Two of these carry the tool plate of a pneumatic slide and run through ball bushes in a fixed body. Lengths are from the end face at the plate.

- Bushes: two per shaft, for 25 mm, centres 122.5 mm apart. The nearer one lies at 51.75 mm with the slide in and 251.75 mm with it out.
- Plate: a 10 mm deep seat; an M12 screw reaches 18 mm into the shaft and is tightened to 40 N m. The shaft must be held against turning without marking its running surface.
- A stop collar clamps at 419 to 434 mm and passes on 3 kN.
- Load: 221 N, acting 105 mm ahead of the end face. It may sag 1.5 mm at 25 mm ahead of that face.
- The shaft enters past wiper lips of 24.5 mm.
- Room: up to 500 mm long.
- 1,200 a year.

Balls need a hard, round track, so the shaft is cut from bought induction-hardened shafting, ground to 25 mm h6. The shop cuts it to length, chamfers the ends, and drills and taps only the soft core.

With the slide out, the load bends the shaft at the nearer bush with 221 × 357 = 78,900 N mm. Over a section modulus of 1,534 mm³ that is 51 MPa. The sag works out at 0.78 mm.

The length is 464 mm, which leaves 30 mm behind the collar. The plate end is tapped M12, 24 mm deep, for the 18 mm that the screw uses. Its chamfer is 1 mm deep and 2.5 mm long, so the end starts at 23 mm and slips under the wiper lips and between the balls.

The tail has two 5.1 mm holes, 14 mm apart and 8 mm deep. A face spanner with 5 mm pins holds the shaft there against its screw, and the ground surface isn't touched.

The model, in build123d:

```python
"""Guide shaft."""

import math
from build123d import *

LENGTH = 489
SHAFT_D = 25  # h6, hardened to 60 HRC and ground; the locating seat and the collars are H7, with 0 to 0.034 of play
EDGE = 0.5  # broken edges, and the mouths of holes
DRILL_POINT = 140
PITCH = {6: 1, 8: 1.25, 10: 1.5, 12: 1.75, 16: 2}
TAP_DRILL = {6: 5, 8: 6.8, 10: 8.5, 12: 10.2, 16: 14}
RUN_OUT = 3  # pitches of drilled hole under a blind thread
PLATE_T = 35
SEAT_DEPTH = 10
SHAFT_M = 12
SHAFT_L = LENGTH - PLATE_T + SEAT_DEPTH
SHAFT_CHAMFER = 1
SHAFT_LEAD = 2.5  # the chamfer at the plate end is this long, and leads the shaft through wipers and balls
SHAFT_THREAD = 24
SPANNER_D, SPANNER_DEPTH, SPANNER_PITCH = 5.1, 8, 14  # in the tail's soft core: a face spanner with 5 mm pins holds the shaft against its screw
SIDES = (-1, 1)
SPANNER_HOLES = [(side * SPANNER_PITCH / 2, 0) for side in SIDES]
DOWN = (Align.CENTER, Align.CENTER, Align.MAX)


def point_length(d):
    return d / 2 / math.tan(math.radians(DRILL_POINT / 2))


def drilled_depth(depth, pitch):
    return depth + RUN_OUT * pitch


def sunk(d, depth):
    """A flat-bottomed hole."""
    Cylinder(d / 2, depth, align=DOWN, mode=Mode.SUBTRACT)


def mouth(d, lead=EDGE):
    """The 45 degree lead-in of a hole."""
    Cone(d / 2 - lead, d / 2 + lead, 2 * lead, align=DOWN, mode=Mode.SUBTRACT)


def drilled(d, depth):
    """A blind hole that ends in the drill's point."""
    sunk(d, depth)
    with Locations((0, 0, -depth)):
        Cone(0, d / 2, point_length(d), align=DOWN, mode=Mode.SUBTRACT)


def tapped(m, depth, pitch=None, drill=None):
    """A blind thread with its run-out and lead-in."""
    drilled(drill or TAP_DRILL[m], drilled_depth(depth, pitch or PITCH[m]))
    sunk(m, depth)
    mouth(m)


with BuildPart() as shaft:
    Cylinder(SHAFT_D / 2, SHAFT_L, align=DOWN)
    tail, plate_end = shaft.faces().filter_by(Axis.Z).sort_by(Axis.Z)
    chamfer(plate_end.edges(), SHAFT_CHAMFER, SHAFT_LEAD, reference=plate_end)
    chamfer(tail.edges(), SHAFT_CHAMFER)
    tapped(SHAFT_M, SHAFT_THREAD)
    with Locations(Plane((0, 0, -SHAFT_L), x_dir=(1, 0, 0), z_dir=(0, 0, -1))), Locations(*SPANNER_HOLES):
        drilled(SPANNER_D, SPANNER_DEPTH)
        mouth(SPANNER_D)

result = shaft.part
```
